The rear bearing of an electric motor must slide lengthwise as the housing warms, and this part gives it a durable seat. It sits in an aluminium hub with a bore of 67 mm, +0/-0.03, and 20 mm deep. Measured from the bore's floor, a wave spring fills the first 2.8 mm and the bearing, 62 mm outside, lies from 2.8 to 18.8 mm. The hub is 77 mm outside and is stiffest near the floor, where it joins its plate. The bearing brings 1,020 N radially and slides about 0.1 mm. The seat must stay tight in the hub, and the bearing free, from 0 °C to about 100 °C. The yearly need is 8,000.

Steel C45 grows with the bearing, so the sliding fit survives heat that would open an aluminium bore. The liner is turned from tube, then ground inside and out.

Its outside is 67.1 h6, which gives 0.08 to 0.13 mm of interference. At 100 °C the hub grows about 67 x 0.00001 x 80 = 0.05 mm more than the steel, so some grip remains.

Pressing closes the bore by an estimated 0.045 mm. It is therefore ground to 62.065 H6, to end about 0.02 mm over the bearing. Near the floor the stiff hub would squeeze it further, so the first 8 mm are relieved to 66.8 mm outside and stand clear of its bore. The remaining 12 mm land lies under the balls, whose centres are 10.8 mm from the floor. A 0.5 mm lead-in at the open end guides the bearing in.

CAD program (FreeCAD, mm):

```python
"""Bearing liner. The steel seat of the floating bearing, before it is pressed in; z = 0 is its inner end."""

import FreeCAD as App
import Part
from FreeCAD import Vector

LEAD_IN = 0.5
LINER_FIT = 0.1
REAR_BEARING = (30, 62, 16)
FLOAT_FIT = 0.02
LINER_D, LINER_L, LINER_CLOSES = 67, 20, 0.045  # its bore is ground wide by what it closes as it is pressed in
LINER_RELIEF_D, LINER_RELIEF_L = 66.8, 8  # its inner end stands clear of the hub's stiff root, so that the bearing slides there too


def half_section(*points):
    """Half the section of a round piece from (radius, height) points."""
    corners = [Vector(r, 0, z) for r, z in points]
    return Part.Face(Part.makePolygon(corners + corners[:1]))


LINER_BORE, LINER_OUTSIDE = REAR_BEARING[1] + FLOAT_FIT + LINER_CLOSES, LINER_D + LINER_FIT

bore, r, relief = LINER_BORE / 2, LINER_OUTSIDE / 2, LINER_RELIEF_D / 2
section = half_section((bore, 0), (relief - LEAD_IN, 0), (relief, LEAD_IN), (relief, LINER_RELIEF_L - LEAD_IN), (r, LINER_RELIEF_L),
                       (r, LINER_L), (bore + LEAD_IN, LINER_L), (bore, LINER_L - LEAD_IN))
liner = section.revolve(Vector(0, 0, 0), Vector(0, 0, 1), 360)

result = liner
Part.show(result)
```
